Please design the lid of a survey drone's body. It keeps rain off the flight electronics, lets cooling air in and out, and carries the sensors that look up.

Positions are from the aircraft's centre, heights from the arms' plane. The body's rim is at z 136, from x −124 to 141 and 110 wide, with a foam strip that stands 0.5 mm proud. A wall across the body at x 63 carries the same strip: the fan's intake lies ahead of it, the exhaust behind. The fan moves up to 11 m³/h, and the vents take bought 52 × 16 mesh, water-repellent, 0.3 mm thick and 60% open.

It holds two 12 mm cameras at (−104, ±25), a range sensor between them, a beacon with a 12 mm stem at (8, 0), and a 14 × 8 USB-C socket at (9, −32), whose top lies at z 142.5. An M3 thumb screw at (29, 21) holds an adapter. In a hard landing these weigh about 1 N. We need 100 a year.

A shallow crown rises 9 mm from the rim, so water runs off its slopes; the top is flat over 172 × 60 mm, and the closed grooves there hold up to 1 mm of water. It is printed in PA12 powder with the outer face down, which comes out smoothest. The roof is 2.5 mm thick; the grooves along it are 1 mm deep and leave 1.5.

A 3 mm rib under the roof meets the foam on the cross wall. Without it, the fan would draw its own warm exhaust back over the wall. Two inlet windows near the nose open about 500 mm², of which the mesh leaves 300, and two outlets lie behind the wall. Pads under the roof bring each mesh down to a flat seat. All four windows face the sky, and falling drops would spray through so open a mesh. So kerbs at least 2 mm high keep out water off the crown, and hoods closed toward the nose cover each outlet, and both inlets together. The inlets' hood stands 5 mm above its kerb and reaches 5 mm past the windows: 4 mm would leave the air 290 mm², less than the mesh does, and 5 leave 350. The outlets' hoods have 4 mm each way, which leaves 400 mm² and lets a 5 mm driver reach the screw beside them; a wall toward the crown carries them. The hoods stop rain that slants up to 45°, as 2 mm drops, which fall at 6.5 m/s, do in as much wind. A stronger wind from the side or the tail still drives rain onto the mesh. The hoods rise to z 153, which stays out of sight of upward cameras that see up to 130°.

Ten small screws round the edge squeeze the foam, with their heads sunk to z 138. The cameras sit in keyed bores, whose flat sets the image upright. A 9 mm boss under the roof holds the insert for the thumb screw, since 2.5 mm of nylon is too thin for a thread that is often undone. The boss reaches down to z 137 and the insert's hole ends at z 138, since through an open hole rain would drip onto the electronics whenever the screw is out.

The socket enters the roof by 1.7 mm at its outer side and not at all at its inner one, which alone would leave the glue too little to hold against a plug's push of up to 20 N. So a collar 2 mm thick runs round its hole, down to z 137, and gives the glue 5.5 mm all round. On these 210 mm² the push is 0.1 MPa, and epoxy on nylon bears over 1.

The part in FreeCAD (millimetres):

```python
"""Top cover."""

import math
import FreeCAD as App
import Part
from FreeCAD import Vector

WALL = 2
CORNER_R = 6
RIM_Z = 136
CROWN_Z = 145
TAIL_X = -124
BROW_X = 141
DECK_Y = 55
NOSE_Y = 27
DECK_PLAN = [(TAIL_X, 32), (-106, DECK_Y), (103, DECK_Y), (BROW_X, NOSE_Y)]
CROWN_PLAN = [(-100, 20), (-90, 30), (58, 30), (72, 20)]
COVER_SCREWS = [(x, s * y) for x, y in ((-104, 46), (-44, 50), (44, 50), (98, 50)) for s in (1, -1)]
BROW_SCREWS, COVER_SEAT_Z = [(121, s * 34) for s in (1, -1)], 138
RIB_PITCH = 7
RIB_COUNT = 8
DISC_X = -58
DISC_D = 20
INLET, OUTLET = [(118, 2.5), (131, 2.5), (131, 20), (118, 24.5)], [(-76, 31), (-30, 31), (-33, 43), (-70, 43)]  # the left windows of the top cover
MESH, MESH_Z, MESH_SPOTS = (52, 16, 0.3), RIM_Z + 1, [(124.5, 0, 90), (-52, 37, 0), (-52, -37, 0)]  # x, y and angle under the upper vents
# Hoods over both inlets and over the left outlet: kerb, walls that carry the hood, hood, and the heights of the kerb's top and the hood's underside
INLET_HOOD = ([(116, -27.3), (133.5, -21.2), (133.5, 21.2), (116, 27.3)], [(131.5, 133.5, -25, 25), (117, 132, -1.5, 1.5)],
              [(113, -31.5, 4), (133.5, -25), (133.5, 25), (113, 31.5, 4)], CROWN_Z - 1, CROWN_Z + 4)
OUTLET_HOOD = ([(-79.5, 28.5), (-27.5, 28.5), (-27.5, 45), (-71.2, 45)], [(-29.5, -27.5, 28.5, 47), (-77, -28, 28.5, 30.5)],
               [(-81.7, 28.5, 2), (-27.5, 28.5), (-27.5, 47), (-72.5, 47, 4)], CROWN_Z + 2, CROWN_Z + 6)
CAMERA_D = 12
RANGER_D = 10
RANGER_PITCH = 12
BEACON_D = 14
GLUE = 0.2
CAMERA_FLAT = 1
RANGER_PLAY = 0.4  # both barrels go in at once, and the glue fills the gap
TOP_SENSOR_X, TOP_CAMERA_Y, TOP_SENSOR_Z, BEACON_X, BEACON_Z = -104, 25, 143, 8, 147
PORT = (9, -32)
THUMB_SCREW = (29, 21)
BAFFLE_X = 63
BAFFLE_RIM = 4
CLEAR_SMALL = 2.5
INSERT_D = 4
INSERT_L = 6
SIDES = (1, -1)


def outline(points, r=0, z=0):
    """A level wire through points (x, y) or (x, y, corner radius); r rounds the other corners."""
    edges, ends = [], []
    for k, point in enumerate(points):
        before, here, after = (Vector(p[0], p[1], z) for p in (points[k - 1], point, points[(k + 1) % len(points)]))
        radius = point[2] if len(point) > 2 else r
        a, b = (before - here).normalize(), (after - here).normalize()
        half = a.getAngle(b) / 2
        leg = radius / math.tan(half)
        middle = here + (a + b).normalize() * (radius / math.sin(half) - radius) if radius else None
        ends.append((here + a * leg, middle, here + b * leg))
    for (start, middle, end), following in zip(ends, ends[1:] + ends[:1]):
        if middle is not None:
            edges.append(Part.Arc(start, middle, end).toShape())
        edges.append(Part.LineSegment(end, following[0]).toShape())
    return Part.Wire(edges)


def rectangle(x0, x1, y0, y1):
    return [(x0, y0), (x1, y0), (x1, y1), (x0, y1)]


def centred(w, h):
    """The corners of a centred rectangle."""
    return rectangle(-w / 2, w / 2, -h / 2, h / 2)


def plan(half, z, inset=0):
    """The level section at z from its left half, drawn in by inset."""
    points = [Vector(x, -y, 0) for x, y in half] + [Vector(x, y, 0) for x, y in half[::-1]]
    moved = []
    for before, here, after in zip(points[-1:] + points, points, points[1:] + points[:1]):
        a, b = (Vector(0, 0, 1).cross(edge).normalize() for edge in (here - before, after - here))
        corner = here + (a + b) * (inset / (1 + a.dot(b)))
        moved.append((corner.x, corner.y))
    return outline(moved, max(CORNER_R - inset, 3), z)


def prism(points, start, end, r=0):
    """An outline extruded from height start to end."""
    return Part.Face(outline(points, r, start)).extrude(Vector(0, 0, end - start))


def posts(d, spots, z0, z1):
    """Upright bosses or holes."""
    return [Part.makeCylinder(d / 2, z1 - z0, Vector(x, y, z0)) for x, y in spots]


TOP_CAMERAS = [(TOP_SENSOR_X, s * TOP_CAMERA_Y) for s in SIDES]
TOP_RANGER = Vector(TOP_SENSOR_X, 0, TOP_SENSOR_Z - 3.5)


def barrel(d, length, bezel, play=0):
    """A lens barrel with its flat, below z = -bezel."""
    r = d / 2 + play
    keyed = Part.makeCylinder(r, length - bezel, Vector(0, 0, -length))
    return keyed.cut(Part.makeBox(CAMERA_FLAT, 2 * r, length - bezel, Vector(r - CAMERA_FLAT, -r, -length)))


def camera_seats(spots, z, d=CAMERA_D, depth=24, bezel=1):
    """Keyed bores for the cameras, with a shoulder for the bezel."""
    bore = barrel(d, depth, bezel, GLUE / 2)
    return posts(d + 2.4, spots, z - bezel, z + 3) + [bore.translated(Vector(x, y, z)) for x, y in spots]


def baffle_top(width, half, z0, z1):
    """A rim across the body, where the baffle meets the top cover."""
    return Part.makeBox(width, 2 * half, z1 - z0, Vector(BAFFLE_X - width / 2, -half, z0))


crown = Part.makeLoft([plan(DECK_PLAN, RIM_Z), plan(DECK_PLAN, RIM_Z + 2, 1), plan(DECK_PLAN, RIM_Z + 4.5, 6), plan(CROWN_PLAN, CROWN_Z)], True, True)


def crown_relief(outlines, r, depth):
    """Shallow recesses that follow the crown."""
    lowered = crown.translated(Vector(0, 0, -depth))
    return [prism(points, RIM_Z + 2.5, RIM_Z + 14.5, r).cut(lowered) for points in outlines]


def vent_hood(kerb, walls, hood, low, high, s=1):
    """A kerb up to low, and walls that carry a hood at high; s = -1 puts them on the right."""
    base = RIM_Z + 3  # within the crown
    return [prism([(x, s * y, *r) for x, y, *r in points], start, end)
            for points, start, end in [(kerb, base, low), *[(rectangle(*wall), base, high + 1) for wall in walls], (hood, high, high + WALL)]]


ribs = [(k - (RIB_COUNT - 1) / 2) * RIB_PITCH for k in range(RIB_COUNT)]
port = Vector(PORT[0], PORT[1], 0)

hoods = vent_hood(*INLET_HOOD)
for s in SIDES:
    hoods += vent_hood(*OUTLET_HOOD, s)
cover = crown.fuse(hoods).removeSplitter()

cavity = Part.makeLoft([plan(DECK_PLAN, RIM_Z - 1, WALL), plan(DECK_PLAN, RIM_Z + 1.8, 7), plan(CROWN_PLAN, CROWN_Z - 2.5, 1)], True, True)
kept = posts(8, COVER_SCREWS + BROW_SCREWS, RIM_Z, CROWN_Z)
kept.append(baffle_top(BAFFLE_RIM - 1, DECK_Y, RIM_Z - 1, CROWN_Z))
for x, y, angle in MESH_SPOTS:
    seat = prism(centred(MESH[0] + 0.6, MESH[1] + 0.6), MESH_Z, CROWN_Z, r=2)
    kept.append(seat.rotated(Vector(0, 0, 0), Vector(0, 0, 1), angle).translated(Vector(x, y, 0)))
kept.append(prism(centred(18 + GLUE, 12 + GLUE), RIM_Z + 1, CROWN_Z, r=5).translated(port))  # collar that the socket is glued into
for shape in kept:
    cavity = cavity.cut(shape)
cover = cover.cut(cavity)

openings = crown_relief([rectangle(x0, x1, y - 1.6, y + 1.6) for y in ribs for x0, x1 in (((-86, -8), (44, 111)) if abs(y) < 20 else ((-86, -28), (44, 111)))], 1.5, 1)
for s in SIDES:
    openings += crown_relief([[(x, s * y) for x, y in ((-20, 25), (16, 25), (22, 31), (20, 44), (-12, 44), (-20, 36))]], 2, 0.8)  # shallow recesses, the right one round the socket
    for window in (INLET, OUTLET):  # the mesh shows in them
        openings.append(prism([(x, s * y) for x, y in window], RIM_Z, CROWN_Z + 3, r=2))  # through the kerbs, and short of the hoods
cover = cover.cut(openings)

# round pad behind the beacon
profile = Part.Face(outline([(0, -1.5), (DISC_D / 2 + 1.5, -1.5), (DISC_D / 2 + 1.5, 0), (DISC_D / 2, 0), (DISC_D / 2 - 1, 1, 1), (0, 1)]))
profile = profile.rotated(Vector(0, 0, 0), Vector(1, 0, 0), 90)
pad = profile.revolve(Vector(0, 0, 0), Vector(0, 0, 1), 360).translated(Vector(DISC_X, 0, CROWN_Z))
bosses = [pad, Part.makeCone(13, 9.5, BEACON_Z - CROWN_Z + 1, Vector(BEACON_X, 0, CROWN_Z - 1))]
bosses += posts(CAMERA_D + 5, TOP_CAMERAS, TOP_SENSOR_Z - 5, TOP_SENSOR_Z)
bosses.append(prism(centred(15, 27), 0, 3.5, r=7).translated(TOP_RANGER))
bosses += posts(9, [THUMB_SCREW], CROWN_Z - INSERT_L - 2, CROWN_Z - 1)
cover = cover.fuse(bosses).removeSplitter()

holes = posts(BEACON_D - 2 + GLUE, [(BEACON_X, 0)], RIM_Z, BEACON_Z)
holes.append(prism(centred(14, 26), -4, 0, r=5).translated(TOP_RANGER))
holes += camera_seats(TOP_CAMERAS, TOP_SENSOR_Z)
holes += posts(RANGER_D + RANGER_PLAY, [(TOP_SENSOR_X, s * RANGER_PITCH / 2) for s in SIDES], TOP_RANGER.z - 1, TOP_RANGER.z + 8)
holes.append(prism(centred(14 + GLUE, 8 + GLUE), RIM_Z, CROWN_Z, r=3).translated(port))
holes += posts(INSERT_D, [THUMB_SCREW], CROWN_Z - INSERT_L - 1, CROWN_Z)  # blind, against rain
holes += posts(CLEAR_SMALL, COVER_SCREWS + BROW_SCREWS, RIM_Z, CROWN_Z)
holes += posts(4.8, COVER_SCREWS + BROW_SCREWS, COVER_SEAT_Z, CROWN_Z)
for hole in holes:
    cover = cover.cut(hole)

result = cover.removeSplitter()
Part.show(result)
```
